A truck battery of 740 kg, bed included, rolls forward on top of two legs. Something under the bed must keep it straight and stop it from rolling off. One is needed at each side, 400 a year.

Heights are from the bed's flat steel underside, lengths from its rear edge with the bed home, widths from the centreline.

- The legs' inner edges are at 455 mm. Their top faces are 5 mm down and the edges are 30 mm deep.
- A steel stop tooth stands at each side from 425 to 450 mm. Its top is 4 mm down and its rear face is 763 mm forward.
- The bed must travel at least 490 mm before it meets the teeth, and at most 495 mm.
- Other parts pass underneath, 19 mm down.
- Side load is 1.5 kN in a bend; take 5 kN at each stop.

One strip can do both jobs if it runs along the leg's edge and its front end meets the tooth. I saw it from S235 bar, 14 x 12 mm, and weld it under the bed; no machining is needed.

It lies from 440 to 454 mm off centre, which leaves 1 mm to the leg. Its 12 mm height covers 7 mm of the leg's edge and still clears the parts passing below by 7 mm.

The length sets the stop. The strip starts at the bed's rear edge and is 271 mm long, so the bed travels 763 - 271 = 492 mm.

At the tooth, the end face overlaps by 10 mm in width and 8 mm in height. The 5 kN stop load on 80 mm² is 63 MPa, well under yield. The 14 mm width is what gives that overlap, as the tooth ends 5 mm short of the leg.

The model, in CadQuery:

```python
"""Bed guide. The bed's rear edge is at x = 1056 and forward is -x; y = 0 is the strip's own middle, and z = 0 the bed's underside."""

import cadquery as cq

BED_X = 783
BULKHEAD_X = 1056
BED_GUIDE = (14, 12)
BED_GUIDE_X = BED_X + 2

wide, high = BED_GUIDE
guide = cq.Workplane("XY", origin=(BED_GUIDE_X, 0, -high)).box(
    BULKHEAD_X - BED_GUIDE_X, wide, high, centered=(False, True, False)
)

result = guide
```
